Under the lid of a pool cleaner, this part leads 15 m³/h from the pump to the outlet, closes the debris basket and carries hinge and latch; distances here run from the centre of the basket's rim. The basket's mouth is 103.6 × 191.6 mm, the pump cover's 88 mm wide mouth slopes from 87 mm ahead and 26 up to 65 ahead and 1 up, seven outlet slots, 11 mm wide at a pitch of 12.8, lie 47 to 72 mm behind, and four lid bosses face down 36 mm up, 38 ahead and 32 behind, 62 to each side. The hinge axis is 89 mm behind and 48 up, in a shell notch 58.6 mm wide, which narrows to 40.6 between two stops, whose undersides lie 1.5 mm below the axis and 4.7 to 11.7 ahead of it; the latch, 87.8 mm wide, turns on 3 mm pins 106 ahead and 41.5 up. The open lid takes 26 N at 212 mm from its hinge, in sun and chlorine, 50,000 a year.

One ASA moulding joins all these places, so hinge, latch and seal keep their positions to each other. The passage is 88 mm wide, open at the top where the lid closes it, and open below, in front, over the pump cover's mouth.

Its floor, 110 × 198 × 2.5 mm, lies 1 mm above the basket's rim. A 4.5 mm lip with 20° sides enters the mouth and centres itself as the lid swings down.

The push on the open lid is 26 × 0.212 = 5.5 N m. A tail on the 58 mm wide knuckle meets the shell's stops about 8.2 mm from the axis, with some 670 N on two lands of 8.7 × 7 mm, or 5.5 MPa. Four vanes between the outlet slots carry that moment into the floor.

The hinge pins are pressed into 2.95 mm holes here. The latch's pins turn in 3.25 mm holes. Four slides form these holes.

The model, in CadQuery:

```python
"""Lid duct, as it lies under the shut lid.
x runs rearward, y to the right and z up; the centre of the basket's rim is at (190, 0, 185)."""

import cadquery as cq
from math import atan2, cos, degrees, hypot, pi, radians, sin, tan

WALL = 2.5
DRAFT, LEAST_DRAFT, SHUT_OFF = 1, 0.6, 4  # the last where one half of a mould shuts on the other
COVE = 1.25
RIB_COVE = 0.75
CLEAR_D = 4
PIN_D, PIN_PLAY, PIN_PRESS = 3, 0.25, 0.05  # grooved pins, whose ridges of 3.2 bite 0.25 into the tight hole
WAIST_X = 130
SEAM = (-18, 272, 127, 3.5, 3.5)  # outline of deck and lid
CROWN_ROWS = [(-40, 203, 8), (75, 234, 14), (190, 245, 17), (305, 236, 17)]  # x, height in the middle, fall at y = 130
SEAT_GAP = 0.3  # half of it parts the duct from the lid's underside
HUMP_X, HUMP_H, HUMP_W, SCOOP, RIDGE = 235, 17.5, 46, 4, 4
OUTLET_PITCH = 12.8
HINGE_AT = (279, 233)
KNUCKLE_R = 4.3
KNUCKLE_Y = 29
NECK_Y = 20
LID_OPEN = 115
STOP_DROP = 1.5
PIVOT_AT = (84, 226.5)
WEB_Z = 216
DUCT_Y, DUCT_X, DUCT_POSTS, DUCT_POST_Z = 44, (100, 262), [(x, s * 62) for x in (152, 222) for s in (1, -1)], 221
DUCT_Z, LIP_H, LIP_CONE = 186, 4.5, 20  # the duct's floor stays 1 above the basket, and closes its mouth with a conical lip
HOOD_REAR = 129
BASKET_X = 190
BASKET_SIZE = (108, 196)
BASKET_WALL = 2.2


def level(z):
    return cq.Workplane("XY", origin=(0, 0, z))


def flank(y):
    """The plane so far to the left of the middle, with x rearward and its own y upward."""
    return cq.Workplane("XZ", origin=(0, -y, 0))


def polar(at, r, angle):
    return at[0] + r * cos(radians(angle)), at[1] + r * sin(radians(angle))


def blend(joined, bodies, radius=COVE):
    """Rounds the edges where the bodies, now joined or cut, meet each other."""
    old = cq.Compound.makeCompound([edge for body in bodies for shape in body.vals() for edge in shape.Edges()])
    seams = [
        edge
        for edge in joined.edges().vals()
        if old.distance(cq.Vertex.makeVertex(*edge.positionAt(0.5).toTuple())) > 1e-3
    ]
    return joined.newObject(seams).fillet(radius)


def slope(angle):
    return tan(radians(angle))


def through(rows, at):
    """The values of a table at that place, on the one smooth curve through its rows."""
    values = [0] * (len(rows[0]) - 1)
    for row in rows:
        share = 1
        for other in rows:
            share *= 1 if other is row else (at - other[0]) / (row[0] - other[0])
        values = [v + share * r for v, r in zip(values, row[1:])]
    return values


def ease(u):
    u = min(max(u, 0), 1)
    return u * u * (3 - 2 * u)


def crown(x, y):
    top, fall = through(CROWN_ROWS, x)
    return top - fall * (y / 130) ** 2


def beneath(height, xs, ys, floor):
    """All that lies under a surface, lofted through sections across the robot."""
    sections = []
    for x in xs:
        top = cq.Edge.makeSpline([cq.Vector(x, y, height(x, y)) for y in ys], parameters=[float(i) for i in range(len(ys))])
        rest = cq.Wire.makePolygon([top.endPoint(), cq.Vector(x, ys[-1], floor), cq.Vector(x, ys[0], floor), top.startPoint()])
        sections.append(cq.Wire.assembleEdges([top, *rest.Edges()]))
    return cq.Workplane(obj=cq.Solid.makeLoft(sections))


def lid_top(x, y):
    """The crown, scooped out beside a centre ridge, with the outlet's hump at the rear."""
    _, rear, half, _, full = SEAM
    edge = (abs((x - WAIST_X) / (rear - WAIST_X)) ** full + abs(y / half) ** full) ** (1 / full)
    scoop = SCOOP * ease((x - 140 + 0.42 * abs(y)) / 26) * ease((abs(y) - 20) / 26) * ease((0.8 - edge) / 0.22)
    ridge = RIDGE * ease((x - 95) / 70) * ease((50 - abs(y)) / 30) * ease((rear - x) / 30)
    rise = ease((x - HUMP_X + 46) / 84) * 2 if x <= HUMP_X else 1.14 * ease((rear + 2 - x) / (rear - HUMP_X + 4))
    hump = rise / 1.14 * ease((HUMP_W + 22 - abs(y)) / 26)
    return crown(x, y) + (ridge - scoop) * (1 - hump) + HUMP_H * hump


def under_lid(depth=0):
    ball = [(0, 0, depth)] + [(*polar((0, 0), depth * sin(t), a), depth * cos(t)) for t in (0.35, 0.7) for a in range(0, 360, 45)]
    return beneath(lambda x, y: min(lid_top(x + u, y + v) - w for u, v, w in ball), range(54, 283, 4), range(-135, 136, 5), 140)


MOUTH_Z = 211


def duct_profile(inset=0):
    """The passage from the side: over the impeller cover's mouth, along the basket and up to the grille."""
    floor, rear = DUCT_Z, BASKET_X + BASKET_SIZE[0] / 2 + 1
    return [
        (DUCT_X[0] + inset, 275),
        (DUCT_X[0] + inset + 0.7, MOUTH_Z + 1),
        (DUCT_X[0] + inset + 0.7, floor + inset),
        (rear - inset * 0.7, floor + inset),
        (DUCT_X[1] + 2 - inset, 216 + inset * 0.3),
        (DUCT_X[1] + 2.8 - inset, 275),
    ]


def duct_room(profile):
    taper = (
        cq.Workplane("YZ", origin=(60, 0, 0))
        .polyline([(-DUCT_Y + 0.2, 170), (DUCT_Y - 0.2, 170), (DUCT_Y + 1, 280), (-DUCT_Y - 1, 280)])
        .close()
        .extrude(240)
    )
    return flank(-60).polyline(profile).close().extrude(120).intersect(taper)


def under_front_wall():
    """The room under the duct's front wall; it widens downward."""
    x, top, half = DUCT_X[0] + 1.6, MOUTH_Z + 1, 1.8
    foot = half + (top - 190) * slope(SHUT_OFF)
    return (
        flank(-DUCT_Y - 1)
        .polyline([(x - foot, 190), (x + foot, 190), (x + half, top), (x - half, top)])
        .close()
        .extrude(2 * DUCT_Y + 2)
    )


def duct_mouth():
    """The way in, under the front wall."""
    return under_front_wall().intersect(
        level(190).moveTo(DUCT_X[0], 0).rect(20, 2 * DUCT_Y + 0.9).extrude(30, taper=LEAST_DRAFT)
    )


def knuckle_tail():
    """The tail's corners with the lid shut; when it is open, their first edge lies level under the shell's stops."""
    corners = [(0, -STOP_DROP), (-12.8, -STOP_DROP), (-11.3, -6.1), (-6, -6.1), (0, -KNUCKLE_R + 0.1)]
    return [polar(HINGE_AT, hypot(u, v), degrees(atan2(v, u)) + LID_OPEN) for u, v in corners]


def knuckle():
    x, z = HINGE_AT
    tail = flank(-KNUCKLE_Y).polyline(knuckle_tail()).close().extrude(2 * KNUCKLE_Y)
    neck = level(z + 4).moveTo((DUCT_X[1] + 1 + x) / 2, 0).rect(x - DUCT_X[1] - 1, 2 * NECK_Y).extrude(-WALL)
    ribs = (
        level(z + 2)
        .pushPoints([(x - 6.5, s * y) for y in (OUTLET_PITCH / 2, NECK_Y - 2) for s in (1, -1)])
        .rect(18.6, 3.8)
        .extrude(-7, taper=LEAST_DRAFT)
    )
    pin = flank(-KNUCKLE_Y).moveTo(x, z).circle((PIN_D - PIN_PRESS) / 2).extrude(2 * KNUCKLE_Y)
    return (
        flank(-KNUCKLE_Y)
        .moveTo(x, z)
        .circle(KNUCKLE_R)
        .extrude(2 * KNUCKLE_Y)
        .union(tail)
        .union(neck)
        .union(ribs)
        .cut(pin)
    )


def outlet_vanes():
    """Under the grille's bars; they take the knuckle's moment into the duct's floor."""
    x, top = DUCT_X[1], HINGE_AT[1] + 4
    side = flank(-60).polyline([(x - 17, 190), (x + 0.6, 215), (x + 1, top), (x - 9, top)]).close().extrude(120)
    return (
        level(185)
        .pushPoints([(x - 10, OUTLET_PITCH * k) for k in (-1.5, -0.5, 0.5, 1.5)])
        .rect(40, 2.9)
        .extrude(55, taper=LEAST_DRAFT)
        .intersect(side)
    )


def basket_mouth(grow):
    length, width = (size - 2 * BASKET_WALL + 2 * grow for size in BASKET_SIZE)
    return cq.Sketch().rect(length, width).vertices().fillet(10 - BASKET_WALL + grow)


def basket_lip():
    hollow = (
        level(DUCT_Z - LIP_H)
        .center(BASKET_X, 0)
        .placeSketch(basket_mouth(-2.5))
        .extrude(LIP_H, taper=DRAFT)
        .faces(">Z")
        .edges()
        .fillet(RIB_COVE)
    )
    return level(DUCT_Z).center(BASKET_X, 0).placeSketch(basket_mouth(0.2)).extrude(-LIP_H, taper=LIP_CONE).cut(hollow)


def duct_posts():
    """Drafted posts that stand on the duct's floor, each with a cove round its root."""
    foot, r = DUCT_Z + WALL, 9.7 / 2 + WALL
    discs = level(foot).pushPoints(DUCT_POSTS).circle(r + COVE + 0.1).extrude(-0.5)
    return (
        level(foot)
        .pushPoints(DUCT_POSTS)
        .circle(r)
        .extrude(DUCT_POST_Z - foot, taper=DRAFT)
        .union(discs)
        .edges()
        .filter(lambda edge: abs(edge.Center().z - foot) < 0.01 and edge.Length() < 2 * pi * (r + 0.5))
        .fillet(COVE)
    )


floor, (px, pz), sill = DUCT_Z, PIVOT_AT, HOOD_REAR + 1
side = [
    (px - 4, pz + 3.8),
    (px - 4, pz - 4),
    (DUCT_X[0] - 2, WEB_Z - 3),
    (DUCT_X[0], MOUTH_Z - 8),
    (sill - 8, floor),
    *duct_profile()[3:],
    (DUCT_X[0] - 3, 275),
    (DUCT_X[0] - 3, pz + 4.4),
]

room = (
    duct_room(duct_profile(WALL))
    .edges()
    .filter(lambda edge: edge.Center().x > sill and edge.Center().z < 270)
    .fillet(COVE)
)
vanes = outlet_vanes()
passage = blend(room.cut(vanes), [room, vanes], RIB_COVE)

flanks = (
    cq.Workplane("YZ", origin=(60, 0, 0))
    .polyline([(-DUCT_Y - 3.4, 170), (DUCT_Y + 3.4, 170), (DUCT_Y + 2.2, 280), (-DUCT_Y - 2.2, 280)])
    .close()
    .extrude(240)
)
plate = (  # closes the basket
    level(floor)
    .moveTo(BASKET_X, 0)
    .rect(BASKET_SIZE[0] + 2, BASKET_SIZE[1] + 2)
    .extrude(WALL)
    .edges("|Z")
    .fillet(12)
)
hood = [(70, 175), (sill, 175), (sill, MOUTH_Z + 1), (DUCT_X[0], MOUTH_Z + 1), (DUCT_X[0] + 0.8, 278), (70, 278)]
duct = (
    flank(-60)
    .polyline(side)
    .close()
    .extrude(120)
    .edges("|Y and <X")
    .fillet(3)
    .intersect(flanks)
    .union(plate)
    .edges("|X")
    .edges(cq.selectors.BoxSelector((sill, -DUCT_Y - 6, floor + WALL - 0.5), (250, DUCT_Y + 6, floor + WALL + 0.5)))
    .fillet(COVE)
    .cut(passage)
    .cut(duct_room(hood))
    .cut(duct_mouth())
    .intersect(under_lid(WALL + SEAT_GAP / 2))
)

hinge = knuckle()
duct = blend(duct.union(hinge), [duct, hinge], RIB_COVE)

post_hollows = (
    level(floor)
    .pushPoints(DUCT_POSTS)
    .circle(9.8 / 2)
    .extrude(DUCT_POST_Z - WALL - floor, taper=DRAFT)
    .faces(">Z")
    .edges()
    .fillet(RIB_COVE)
)
duct = (
    duct.union(basket_lip())
    .union(duct_posts())
    .cut(post_hollows)
    .cut(level(DUCT_POST_Z).pushPoints(DUCT_POSTS).circle(CLEAR_D / 2).extrude(-WALL))
    .cut(flank(-60).moveTo(px, pz).circle((PIN_D + PIN_PLAY) / 2).extrude(120))
)

result = duct
```
